- Keeps drips from the underside of an outdoor table's top off a gas tap and igniter.
- Both sit behind a stainless control box in the end wall. The box is 150 mm wide and 130 mm high; its flat top is 35 mm deep, from the back of the box to its front flange.
- Datum: the rear upper edge of the box, at mid-width.
- Tap: axis 50 mm below, reaching 78 mm back, with pipe joints out to 51 mm on either side. A thin lead leaves its rear end, level.
- Igniter: lower down, reaching 74 mm back.
- The box goes in from outside with this part already on it, through a window 156 × 138 mm that is centred on the box.
- 500 a year.

The window decides the shape: it leaves only 4 mm above the box, so the cover has to be a flat roof. Laser-cut 304 sheet of 1.2 mm, with one bend, passes with almost 3 mm to spare.

It is 140 mm wide, which covers the pipe joints by 19 mm on each side and is still narrower than the window. Its length is 120 mm. Of this, 28 mm laps the top of the box, for spot welds on the flat short of the flange's bend, and 92 mm reaches back, 14 mm past the tap.

At the rear a 25 mm lip turns down. It stiffens the free edge and makes water drop behind the tap. The lead leaves 25 mm below it. The lip's corners are rounded to 3 mm for the hands that work there.

CAD program (CadQuery, mm):

```python
"""Valve cover.

Y points up and Z to the front. The origin is the middle of the roof's front lower edge, 28 mm in front of the brief's datum.
"""

import cadquery as cq

T = 1.2
BEND_R = 2
CORNER_R = 3
COVER_W = 140
COVER_L = 120
COVER_LIP = 25

cover = (
    cq.Workplane("YZ")
    .moveTo(0, 0)
    .lineTo(T, 0)
    .lineTo(T, T + BEND_R - COVER_L)
    .tangentArcPoint((-BEND_R, -COVER_L), relative=False)
    .lineTo(T - COVER_LIP, -COVER_L)
    .lineTo(T - COVER_LIP, T - COVER_L)
    .lineTo(-BEND_R, T - COVER_L)
    .tangentArcPoint((0, T + BEND_R - COVER_L), relative=False)
    .close()
    .extrude(COVER_W / 2, both=True)
    .edges("|Z")
    .edges("<Y")
    .fillet(CORNER_R)
)

result = cover
```
